Please design the mount between a robot's tool face and a 4 kg 3D scanner. The origin is the tool face's centre, and z points into the robot. The face has a 63 mm register, four M6 threads 9.7 mm deep on a 50 mm circle at 45°, and a 6 mm dowel at x = 25. The scanner's flat face lies parallel to it, with M6 threads 12 mm deep at x = ±30, y = ±50, a 6 mm dowel hole at (0, 50) and a 6 mm wide slot at (12, −50). It must come off and return to the same place while the mount stays on. A conduit clamp also stands on the mount: it has an M8 stud 11 mm long, a foot of 26 x 22 mm and a 52 mm ring centred 33 mm above that foot, and pulls sideways as the arm moves. For 2,000 robots a year, each with one.

Tool face and scanner have different screw patterns, and the clamp needs room between them. I mill one piece from 6061: a plate, 84 x 120 x 12 mm, on a 70 mm neck. One piece has no joint that could shift the scanner.

The clamp sits 14 mm from the tool face, and its ring, which stands slightly askew, reaches about 28 mm further. A stand-off of 44 mm keeps it just clear of the scanner. The neck runs out on tangents to a flat pad, 32 mm wide, with a thread 13 mm deep for the stud.

A recess 2 mm deep centres the neck on the register. The four screws to the robot sit in deep counterbores from the scanner's side and clamp 8 mm of metal, so M6 x 16 is long enough.

The scanner's own screws go in from behind the plate, outside the neck, so it comes off alone. Two dowels stay in the plate, one 12 mm off the middle, so the scanner fits only one way round.

The part in CadQuery (millimetres):

```python
"""Scanner adapter. z = 0 is the tool face, whose register sits in a recess of the neck."""

import math
import cadquery as cq

PITCH = {2: 0.4, 2.5: 0.45, 3: 0.5, 4: 0.7, 5: 0.8, 6: 1, 8: 1.25}  # ISO 261, coarse
CLEAR = {2: 2.4, 2.5: 2.9, 3: 3.4, 4: 4.5, 5: 5.5, 6: 6.6, 8: 9}  # ISO 273, medium
COUNTERBORE = {2: 4.3, 3: 6.2, 4: 8, 5: 9.5, 6: 11}
DRILL_POINT = 140
DOWEL_D = 6
PLAY = 0.03  # added to the diameters of the recess and of the hole for the robot's dowel
EDGE = 0.4
TOOL_REGISTER = 63
TOOL_PCR = 25
TOOL_AT = (45, 135, 225, 315)
STAND_OFF, PLATE_T, PLATE_SIZE = 44, 12, (84, 120)  # from the tool face to the scanner; the adapter's plate
NECK_D, NECK_BORE, NECK_PAD = 70, 25, (40, 32)  # the adapter's neck, and its pad for the conduit's end clamp: face, width
SCANNER_BOLTS, SCANNER_DOWELS, SCANNER_SCREW, SCANNER_GRIP = [(x, y) for x in (-30, 30) for y in (-50, 50)], ((0, 50), (12, -50)), (6, 16), 6
STUD_THREAD = 13
END_HOLDER_Y = -14
END_HOLDER_Z = -14


def tan(degrees):
    return math.tan(math.radians(degrees))


def polar(r, angle):
    return r * math.cos(math.radians(angle)), r * math.sin(math.radians(angle))


def turned(profile):
    """A half section (r, z), revolved about Z."""
    return cq.Workplane("XZ").polyline(profile).close().revolve(360, (0, 0), (0, 1))


def drill_depth(m, depth):
    """Depth to which the tap drill cuts its full diameter for a blind thread."""
    return depth + 1.6 * PITCH[m]


def blind(d, depth):
    return turned([(0, 0), (d / 2, 0), (d / 2, -depth), (0, -depth - d / 2 / tan(DRILL_POINT / 2))])


def tapped(m, depth):
    """A blind tapped hole that goes down from z = 0."""
    return blind(m - PITCH[m], drill_depth(m, depth)).union(cq.Workplane("XY").circle(m / 2).extrude(-depth))


def neck_outline(z):
    """Round, and drawn out on tangents to the pad's corners."""
    r, (face, wide) = NECK_D / 2, NECK_PAD
    pad = [(face, END_HOLDER_Y + side * wide / 2) for side in (1, -1)]
    leave = [polar(r, math.degrees(math.atan2(y, x) + side * math.acos(r / math.hypot(x, y)))) for side, (x, y) in zip((1, -1), pad)]
    return (
        cq.Workplane("XY", origin=(0, 0, z))
        .moveTo(*leave[1])
        .lineTo(*pad[1])
        .lineTo(*pad[0])
        .lineTo(*leave[0])
        .threePointArc((-r, 0), leave[1])
        .close()
    )


PLATE_GRIP, PLATE_RECESS = 8, 2

plate = (
    cq.Workplane("XY", origin=(0, 0, -STAND_OFF))
    .rect(*PLATE_SIZE)
    .extrude(PLATE_T)
    .edges("|Z")
    .fillet(12)
    .faces("|Z")
    .edges()
    .chamfer(EDGE)
)
neck = (
    neck_outline(PLATE_T - STAND_OFF)
    .extrude(STAND_OFF - PLATE_T + PLATE_RECESS)
    .edges("|Z")
    .edges(">X")
    .fillet(3)
    .faces(">Z")
    .edges()
    .chamfer(EDGE)
)
r, bore = (TOOL_REGISTER + PLAY) / 2, NECK_BORE / 2
recess = turned([(0, -STAND_OFF), (bore, -STAND_OFF), (bore, 0), (r, 0), (r, PLATE_RECESS - EDGE), (r + EDGE, PLATE_RECESS), (0, PLATE_RECESS)])
body = plate.union(neck).cut(recess)

body = (
    body.faces("<Z")
    .workplane(origin=(0, 0, 0))
    .pushPoints([polar(TOOL_PCR, a) for a in TOOL_AT])
    .cboreHole(CLEAR[6], COUNTERBORE[6], STAND_OFF - PLATE_GRIP)
)
body = (
    body.copyWorkplane(cq.Workplane("XY", origin=(0, 0, PLATE_T - STAND_OFF)))
    .pushPoints(SCANNER_BOLTS)
    .cboreHole(CLEAR[SCANNER_SCREW[0]], COUNTERBORE[SCANNER_SCREW[0]], PLATE_T - SCANNER_GRIP)
)
for x, y in SCANNER_DOWELS:
    body = body.cut(blind(DOWEL_D, 8).rotate((0, 0, 0), (1, 0, 0), 180).translate((x, y, -STAND_OFF)))
body = body.cut(blind(DOWEL_D + PLAY, 7).translate((TOOL_PCR, 0, 0)))
body = body.cut(tapped(8, STUD_THREAD).rotate((0, 0, 0), (0, 1, 0), 90).translate((NECK_PAD[0], END_HOLDER_Y, END_HOLDER_Z)))

result = body
```
